- The striker hangs from a centrifuge lid and is what the lock's hook catches.
- Heights are from the bench with the lid shut; sideways sizes are from the striker's own axis.
- Above: an M5 insert in the lid, lower face at 118.5 mm, 8 mm deep, with a 4.7 mm lock nut beneath it. Height must be adjustable to about 0.2 mm.
- On the way down it passes an 11 mm hole in the deck at 108 mm.
- The hook's lower face rests at 97.1 mm and its tip stands 1.95 mm from the axis. Its upper side slopes down to the tip at 45°. The closing lid must push the sprung hook aside, and the hook must then overlap by at least 1.5 mm.
- Below, it presses a switch button at 91 mm.
- A pull on the locked lid loads it with 120 N, on the hook's side only.
- Ethanol and spills reach it. 4,000 a year.

The one-sided hook load settles the neck. At 3.5 mm it clears the hook's tip by 0.2 mm. With 120 N about 3 mm off the axis it sees 120 × 3 / 4.2 = 86 MPa in bending plus 12 MPa in tension. Stainless 303 yields at about 240 MPa, resists ethanol and turns freely from bar.

- The 8 mm head gives the hook 2 mm of overlap and still passes the 11 mm hole.
- Below a 1.5 mm land, the head tapers by 24° a side to a 4 mm tip. The taper pushes the hook aside, and the flat tip meets the switch.
- The shoulder sits at 97 mm, so the hook drops in with 0.1 mm to spare.
- The M5 thread runs from 109 to 127 mm, through nut and insert. A quarter turn moves the striker by 0.2 mm.
- Were it round all over, no tool could turn it or hold it while the nut is tightened. So it has a screwdriver slot across the tip, 1 mm wide and 1.5 mm deep. That leaves 1.5 mm of flat on each side for the switch button, and is too narrow for the 2 mm thick hook to drop into.

The part in FreeCAD (millimetres):

```python
"""Striker."""

import FreeCAD as App
import Part
from FreeCAD import Vector

STRIKER_D = 8
STRIKER_NECK = 3.5
STRIKER_POINT = 4
STRIKER_TIP = 91
CATCH = 97
HEAD_LAND = 1.5
STRIKER_M = 5
STRIKER_THREAD = 109
STRIKER_TOP = 127
SLOT_W = 1  # for the screwdriver that sets the height
SLOT_DEPTH = 1.5


def turned(*points):
    """A solid of revolution about z from (radius, height) corners."""
    corners = [Vector(r, 0, z) for r, z in points]
    profile = Part.Face(Part.makePolygon(corners + corners[:1]))
    return profile.revolve(Vector(0, 0, 0), Vector(0, 0, 1), 360)


STRIKER_HEAD = ((STRIKER_D, CATCH), (STRIKER_D, CATCH - HEAD_LAND), (STRIKER_POINT, STRIKER_TIP))  # diameter, height
STRIKER_SHANK = ((STRIKER_M - 1, STRIKER_TOP), (STRIKER_M, STRIKER_TOP - 0.5), (STRIKER_M, STRIKER_THREAD))

outline = (*STRIKER_SHANK, (STRIKER_NECK, STRIKER_THREAD), (STRIKER_NECK, CATCH), *STRIKER_HEAD)

slot = Part.makeBox(SLOT_W, STRIKER_D, SLOT_DEPTH + 1, Vector(-SLOT_W / 2, -STRIKER_D / 2, STRIKER_TIP - 1))  # starts 1 mm below the tip

result = turned((0, STRIKER_TOP), *[(d / 2, z) for d, z in outline], (0, STRIKER_TIP)).cut(slot)
Part.show(result)
```
